On the back of a drone's spray tank sits a control board in a tray of 110 by 80 mm, and this lid must close it against pesticide and a washing hose, on 8,000 drones a year. Taking the centre of the tray's rim as datum, with z outward, the board's top face is at z = 0; four M12 sockets soldered to it stand at (−22, 20), (22, 20), (−26, −20) and (26, −20), with 18 mm sealing flanges that must meet the lid's inside at z = 13.4. A 2 mm foam seal on the rim works at 1.4 mm, and M4 screws at (±64, ±20) run through the tray's ears, whose faces lie at z = −7.1, into the tank.

The lid has to set two heights at once: the seal's squeeze and the sockets' flanges. Pillars under its four ears stand on the tray's ears and stop the rim at 1.4 mm, whatever the screws' torque. With 12 mm of depth inside, the roof then meets the flanges at 13.4 mm.

The screws pass through these pillars, outside the seal, so they open no leak path. The same four screws hold lid and tray to the tank.

Flame-retardant glass-filled nylon suits a housing round live electronics, and moulding gives ears, pillars and the four 12.4 mm socket holes in one piece. Walls are 2.5 mm, with 1 degree of draft and rounded inside corners.

The model, in CadQuery:

```python
"""Spray hub lid. z = 0 is its own rim, 1.4 outward of the tray's rim; CASE_RIM and HUB_LID_Z are heights above the tray's back."""

import cadquery as cq

SIDES = (1, -1)
WALL, ROUND, DRAFT, PIN_DRAFT = 2.5, 1.2, 1, 0.6  # of mouldings; round: of their inside corners
BOARD_T = 1.6
CASE = (110, 80)
CASE_EARS = (64, 20)
CASE_RISE = 8
HUB_SOCKETS = [(-22, 20, 90), (26, -20, 0), (-26, -20, 180), (22, 20, 90)]  # M12 to IEC 61076-2 for aircraft, pumps and level sensor: place, and heading of the cable
HUB_LID_H = 14.5
SEAL_GAP = 1.4


def four(u, v):
    return [(a * u, b * v) for a in SIDES for b in SIDES]


def slab(w, h, r):
    return cq.Sketch().rect(w, h).vertices().fillet(r)


CASE_RIM = CASE_RISE + BOARD_T
HUB_LID_Z = CASE_RIM + SEAL_GAP

ears, foot = four(*CASE_EARS), WALL - HUB_LID_Z

lid = cq.Workplane("XY").placeSketch(slab(*CASE, 6)).extrude(HUB_LID_H, taper=DRAFT)
for s in SIDES:
    lid = lid.union(
        cq.Workplane("XY", origin=(0, s * CASE_EARS[1], 0))
        .placeSketch(slab(2 * CASE_EARS[0] + 14, 14, 6))
        .extrude(WALL)
    )
feet = (
    cq.Workplane("XY")
    .workplane(invert=True)
    .pushPoints(ears)
    .circle(9.5 / 2)
    .extrude(-foot, taper=DRAFT)
)
cavity = (
    cq.Workplane("XY")
    .placeSketch(slab(CASE[0] - 2 * WALL, CASE[1] - 2 * WALL, 3.5))
    .extrude(HUB_LID_H - WALL, taper=DRAFT)
    .faces(">Z")
    .edges()
    .fillet(ROUND)
)
screw_holes = (
    cq.Workplane("XY")
    .workplane(offset=foot)
    .pushPoints(ears)
    .circle(4.7 / 2)
    .extrude(WALL - foot, taper=PIN_DRAFT)
)
socket_holes = (
    cq.Workplane("XY")
    .workplane(offset=HUB_LID_H - WALL)
    .pushPoints([p[:2] for p in HUB_SOCKETS])
    .circle(12.4 / 2)
    .extrude(WALL)
)

result = lid.union(feet).cut(cavity).cut(screw_holes).cut(socket_holes)
```
